- Function: opening a mini stapler's cover must draw its staple pusher back by at least 25 mm; shutting must stretch the feed spring.
- Datum: pivot axis, magazine level, mm. The cover turns 62° about it.
- Cover: walls 8.4 apart inside and 0.4 thick, with slots 1.3 wide, open at the top, whose hinge point is 22.4 ahead and 3.7 up when shut. The cover's roof, its underside 4.4 up, is 7.2 wide between the slots and keeps the part from rising out of them. The part must snap in from inside the cover.
- Magazine: wall tops 2.1 up, 9.6 apart inside, 10.8 over the outsides. The front end slides along them and stands 44 ahead when shut.
- Staples between the walls reach up to 1.6.
- Arm walls outside: 11.2 apart.
- Pusher claws, 1.8 to 2.6 off centre, are pushed rearward by this part. Their faces lean 25° forward over its front end and keep it down on the walls.
- Feed spring: a loop of 2.06 inside, on the centre line, pulling 0.3 to 1.5 N.
- No lubrication. Yearly need: 200,000.

The hinge point and the shut position set the length: √(21.6² + 1.0²) = 21.6 mm. With the cover open 62°, the front end stands 17.8 ahead, so it has moved 26.2.

I mould it in acetal, which slides dry and lets the legs flex. The mould parts along the middle of the legs.

- **Cross bar:** 1.2 in diameter and 10.5 long. It rests on both walls, and the spring's loop goes round it.
- **Shoes:** 1.8 in diameter, reaching 0.3 down between the walls with 0.15 of side play. They guide the bar and still pass 0.2 over the tallest staples.
- **Legs:** 6.0 apart inside, clear of the claws, and 0.9 thick. They taper from 1.7 to 1.2 high. As pinned columns the pair buckles at about 10 N, against a 1.5 N spring.
- **Trunnions:** 1.2 in diameter, 9.6 over their ends. Each leg is pinched 0.6 to enter the cover.

The model, in CadQuery:

```python
"""Draw link. Shutting the top drives its cross bar to the nose, which stretches the feed spring. Opening slackens the spring, and the bar then draws the pusher back.

The origin is the middle of the cross bar, with x along the legs to the trunnions. MAG_TOP, LINK_X, LINK_Z, CROSS_X and CROSS_Z are measured from the pivot axis instead, with x rearward."""

from math import hypot
import cadquery as cq

MAG_TOP = 2.1
LINK_X, LINK_Z, TRUNNION_D, TRUNNION_OUT = -22.4, 3.7, 1.2, 4.8
CROSS_X, CROSS_D, CROSS_HALF = -44, 1.2, 5.25
CROSS_Z = MAG_TOP + CROSS_D / 2
LINK_L = hypot(LINK_X - CROSS_X, LINK_Z - CROSS_Z)
LEG_IN = 3
LEG_T = 0.9
LEG_H = 1.7
SHOE_R = 0.9
SHOE_HALF = 4.65

leg = (
    cq.Workplane("XZ", origin=(0, -LEG_IN, 0))
    .polyline([(0, LEG_H / 2), (0, -LEG_H / 2), (LINK_L, -TRUNNION_D / 2), (LINK_L, TRUNNION_D / 2)])
    .close()
    .extrude(LEG_T)
)
for x, r, out in ((0, SHOE_R, SHOE_HALF), (LINK_L, TRUNNION_D / 2, TRUNNION_OUT)):
    leg = leg.union(
        cq.Workplane("XZ", origin=(x, -LEG_IN, 0)).circle(r).extrude(out - LEG_IN)
    )

cross_bar = cq.Workplane("XZ", origin=(0, CROSS_HALF, 0)).circle(CROSS_D / 2).extrude(2 * CROSS_HALF)

result = cross_bar.union(leg).union(leg.mirror("XZ"))
```
